- Function: magnetises one tooth of an 18-tooth motor stator, 500 ampere-turns from 25 A continuous; 77 A for 2 s from that load, or for 4 s from the coolant's temperature.
- Tooth: 7 mm wide with parallel sides, 100.8 mm long, 0.25 mm of paper on each flank. It runs from the bore, 38 mm from the axis, to a slot floor at 58 mm, also papered.
- Neighbouring teeth stand 20° away and carry the same coil.
- Fitting: complete, over the tooth from the bore.
- End turns need 2 mm of straight beyond the core at both ends for an insulator.
- Leads: both to the rear. The one nearest the axis ends 38.6 mm behind the core, the outermost 18.7 mm, on opposite sides of the tooth; both are welded.
- Heat leaves through the core; the coil is potted.
- Yearly need: 27,000.

At 25 A, 500 ampere-turns means 20 turns. Round wire in layers would leave the outer layers no path to the steel but through the inner ones. Flat wire wound on edge gives every turn its own edge against the slot's flank, and one layer fills the slot's depth. Between neighbouring coils a wedge is left for the resin, about 7 mm wide at the floor.

The wire is 2.7 x 0.65 mm enamelled copper. Twenty turns at a pitch of 0.86 mm stand 17.4 mm high, from 40 to 57.4 mm. The pitch leaves room for enamel and for the swelling inside the bends. The width is set at the slot's mouth, where about 0.9 mm remains to the next coil.

The ends are half circles of 5.25 mm mean radius, formed half a turn at a time. With 1.755 mm² the coil runs at 14 A/mm² and loses about 42 W when hot. Each lead is simply the wire's own end, carried on straight, so there is no joint inside the coil.

CAD program (FreeCAD, mm):

```python
"""Coil. Flat enamelled wire, wound on edge. The turns climb along z; both leads point along y.

The origin is on the tooth's middle line, halfway along the core and 40.3 mm from the motor's axis, level with the middle
of the first turn's wire. z points away from the axis, y to the rear.
"""

import FreeCAD as App
import Part
from FreeCAD import Vector

SHEET, SHEETS = 0.35, 288  # with the bonding varnish
STACK = SHEET * SHEETS
CORE_X = 32
CORE_END = CORE_X + STACK
LINER_OVER = 2
WIRE_W, WIRE_T, WIRE_PITCH, TURNS = 2.7, 0.65, 0.86, 20  # the pitch takes 0.1 of enamel and 0.1 of swelling inside the bends
COIL_R, COIL_FROM = 5.25, 40.3  # the wire's middle: about the tooth, and first turn from the axis
COIL_TO = COIL_FROM + (TURNS - 0.5) * WIRE_PITCH
COIL_STRAIGHT = STACK + 2 * LINER_OVER
LINK_T = 2
CARRIER_X = CORE_END + LINER_OVER + COIL_R + WIRE_W / 2
CARRIER_T = 2
RING_XS = [CARRIER_X + CARRIER_T + k * (CARRIER_T + LINK_T) for k in range(3)]
STAR_X = 149
TANG_H = 20
STAR_LEAD_END, PHASE_LEAD_END = STAR_X + LINK_T + 0.5, RING_XS[-1] + TANG_H
PHASE_LEAD, STAR_LEAD = (end - CORE_END - LINER_OVER for end in (PHASE_LEAD_END, STAR_LEAD_END))

Z = Vector(0, 0, 1)

straight = Part.makeBox(WIRE_W, COIL_STRAIGHT, WIRE_T, Vector(-COIL_R - WIRE_W / 2, -COIL_STRAIGHT / 2, -WIRE_T / 2))
rims = [Part.makeHelix(WIRE_PITCH, WIRE_PITCH / 2, COIL_R + w).Edges[0].Curve for w in (-WIRE_W / 2, WIRE_W / 2)]
bend = rims[0].makeRuledSurface(rims[1]).toShape().extrude(Vector(0, 0, WIRE_T))
bend.Placement = App.Placement(Vector(0, -COIL_STRAIGHT / 2, -WIRE_T / 2), App.Rotation(Z, 180))
half = straight.fuse(bend)

halves = [
    half.rotated(Vector(0, 0, 0), Z, 180 * (k % 2)).translated(Vector(0, 0, k * WIRE_PITCH / 2))
    for k in range(2 * TURNS - 1)
]
phase_lead = Part.makeBox(WIRE_W, PHASE_LEAD, WIRE_T, Vector(-COIL_R - WIRE_W / 2, COIL_STRAIGHT / 2, -WIRE_T / 2))
star_lead = Part.makeBox(
    WIRE_W, COIL_STRAIGHT + STAR_LEAD, WIRE_T,
    Vector(COIL_R - WIRE_W / 2, -COIL_STRAIGHT / 2, COIL_TO - COIL_FROM - WIRE_T / 2),
)
coil = halves[0].multiFuse(halves[1:] + [phase_lead, star_lead]).removeSplitter()

result = coil
Part.show(result)
```
